Users press this cap in a switch handle to push out a lock bolt. It also covers the handle's screw, so it must come off for service, but never while padlocked.

x runs from the shaft's axis along the grip, z out from the panel:
- Opening: x = -28 to 30.5, about 24 mm wide at one end, 35 in the middle and 29 at the other. The handle's face is domed to 70 mm radius and rises from z = 27 at x = -26 through 35 at x = -14, 43.5 at x = -2 and 50 at x = 10 to 54 at x = 22; match it.
- Travel 10.3 mm, without jamming wherever it is pressed.
- Guides: two slots at x = 2, y = ±15.3, narrowing along x from 6.7 mm at z = 31 to 6.2 mm at z = 0.5, where they are open. Across, only the handle's floor, from z = 3 down, closes them to 2.4 mm; above it there is free room inward, and outward the side walls stand at about y = ±17.1.
- Bolt: 4 mm thick, near edge at x = 14, top at z = 49.5, with a window at x = 19 to 26.5, z = 32.2 to 37.1. Pressed in, this area enters a guide 9.3 mm wide.
- Return spring: 5.8 mm bore, end at z = 41, x = 9.5.
- 20,000 a year.

Pressing at an edge would tilt a loose lid, so two long runners, tapering to 6.0 x 2.2 mm, reach down to z = 11 in the handle's slots. They end 10.5 mm above the slots' lower end, enough for the travel. Pressed at a long edge, the cap still tilts until their ends stand about 0.6 mm off centre, while the slots in the floor would leave square ends only 0.13 mm each side, so those could catch there after 8 mm of travel. Both broad faces of each runner therefore have a lead-in at the end, 0.7 mm deep over the last 2 mm. It thins the ends to 0.8 mm, and they enter the floor up to 0.13 + 0.7 = 0.83 mm off centre.

The face is a shell, 2.5 mm deep along z and so about 2 mm thick where it is steepest, that follows the handle's dome, with about 0.35 mm of gap around it. Two legs straddle the bolt and snap into its window with 0.8 mm barbs. Ramps at 45 degrees let them go when the cap is prised up for service. Pressed in, the legs have only about a quarter of a millimetre each side in the guide, less than the barbs need, so a padlocked cap stays on.

A small cross forms the spring's seat, with a peg about 5 mm across in its bore. Glass-filled polyamide is stiff enough for the runners and springy enough for the legs. It is injection moulded, and one slide forms the gap between the legs.

CAD program (CadQuery, mm):

```python
"""Lock cap. Hides the handle screw; pressed in, it slides on its two runners and drives the lock bolt."""

import math
import cadquery as cq

DRAFT = 0.6
WALL = 2.5
PLAY = 0.2
HUB_D = 50
HUB_Z = 0.5
ABOVE = 70
HANDLE_PLAN = [(-46.5, 11.5, 5), (-1, 21.3, 60), (92, 10.6, 5)]  # x, half width, corner radius
CROWN_X, CROWN_STEP, CROWN_R = -50, 12, 70
CROWN_HEIGHTS = [23.5, 24.5, 27, 35, 43.5, 50, 54, 57, 59, 60.5, 61.5, 62, 62]
CAP_X = (-28, 30.5)
CAP_INSET = 3.2
LOCK_T = 4
LOCK_TRAVEL = 10.3
LOCK_ARM = (31.3, 49.5)
BARB_Z, BARB, LEGS_X, LEG_Z, LOCK_SPRING_X, LOCK_SPRING_TOP = 37, 0.8, (19, 26.5), 33, 9.5, 41
RUNNER_X, RUNNER_Y, RUNNER_W, RUNNER_T = 2, 15.3, 7, 3.2  # the cap's guides
LEAD_DEPTH, LEAD_L = 0.7, 2  # lead-in on both broad faces of a runner's end


def above(x=0, y=0):
    """A workplane over the cap, from which its features reach down."""
    return cq.Workplane("XY", origin=(x, y, ABOVE))


def handle_plan(inset=0):
    """The handle's outline, drawn in by inset; its end corners lie beyond the cap and stay sharp."""
    half = [(x + way * inset, y - inset) for (x, y, r), way in zip(HANDLE_PLAN, (1, 0, -1))]
    corners = half + [(x, -y) for x, y in reversed(half)]
    return cq.Sketch().polygon(corners + corners[:1]).vertices("<Y or >Y").fillet(HANDLE_PLAN[1][2] - inset)


def under_crown(depth=0):
    """All that lies depth or more behind the handle's domed face."""
    half = HUB_D / 2 + 1
    sag = CROWN_R - math.sqrt(CROWN_R**2 - half**2)
    sections = [
        cq.Workplane("YZ", origin=(CROWN_X + k * CROWN_STEP, 0, 0))
        .moveTo(-half, height - depth - sag)
        .threePointArc((0, height - depth), (half, height - depth - sag))
        .lineTo(half, -5)
        .lineTo(-half, -5)
        .close()
        .val()
        for k, height in enumerate(CROWN_HEIGHTS)
    ]
    return cq.Workplane(obj=cq.Solid.makeLoft(sections))


def cap_slit():
    """The gap between the cap's two snap legs; their barbs let go over 45 degree ramps when the cap is prised."""
    half = LOCK_T / 2 + 0.12
    length = LEGS_X[1] - LEGS_X[0] + 1.5
    ramp = (BARB_Z - LEG_Z - 2) / BARB
    foot, top = LEG_Z - 1, LOCK_ARM[1] + 0.1

    def side():
        return cq.Workplane("YZ", origin=(LEGS_X[1] + 0.5, 0, 0))

    # below the barbs, above them, and the neck between them
    lower = (
        side()
        .polyline([(-half, foot), (half, foot), (half, LEG_Z + 1), (0, LEG_Z + 1 + half * ramp), (-half, LEG_Z + 1)])
        .close()
        .extrude(-length, taper=0.5)
    )
    upper = (
        side()
        .polyline([(half, top), (-half, top), (-half, BARB_Z + PLAY), (0, BARB_Z + PLAY - half), (half, BARB_Z + PLAY)])
        .close()
        .extrude(-length, taper=0.5)
    )
    neck = side().center(0, BARB_Z - 0.5).rect(2 * (half - BARB), 3).extrude(-length, taper=0.5)
    return lower.union(upper).union(neck)


x0, x1 = CAP_X[0] + 0.4, CAP_X[1] - 0.4
cap = (
    above()
    .placeSketch(handle_plan(CAP_INSET + 0.05))
    .extrude(-ABOVE, taper=0.5)
    .intersect(above((x0 + x1) / 2).rect(x1 - x0, 2 * HUB_D).extrude(-ABOVE, taper=0.5))
    .cut(under_crown(WALL))
)

legs = above(sum(LEGS_X) / 2).rect(LEGS_X[1] - LEGS_X[0], 9.4).extrude(LEG_Z - ABOVE, taper=DRAFT)
cap = cap.union(legs)

runner_end = HUB_Z + LOCK_TRAVEL + PLAY
runner_l = ABOVE - runner_end
tip = RUNNER_T / 2 - runner_l * math.tan(math.radians(0.5)) - LEAD_DEPTH  # half the thickness left at the end
flare = tip + runner_l * LEAD_DEPTH / LEAD_L
for y in (-RUNNER_Y, RUNNER_Y):
    runner = above(RUNNER_X, y).rect(RUNNER_W, RUNNER_T).extrude(-runner_l, taper=0.5)
    wedge = (  # its flanks cut the lead-in, so that a tilted cap finds the slots in the handle's floor
        cq.Workplane("YZ", origin=(RUNNER_X, y, runner_end))
        .polyline([(-tip, 0), (tip, 0), (flare, runner_l), (-flare, runner_l)])
        .close()
        .extrude(RUNNER_W, both=True)
    )
    cap = cap.union(runner.intersect(wedge))

for across, foot in ((9.2, LOCK_SPRING_TOP), (5.6, LOCK_SPRING_TOP - 2.5)):  # seat and peg of the spring; the seat keeps the bolt square
    for size in ((across, 2.4), (2.4, across)):
        cap = cap.union(above(LOCK_SPRING_X).rect(*size).extrude(foot - ABOVE, taper=DRAFT))

cap = cap.intersect(under_crown()).cut(cap_slit())

result = cap
```
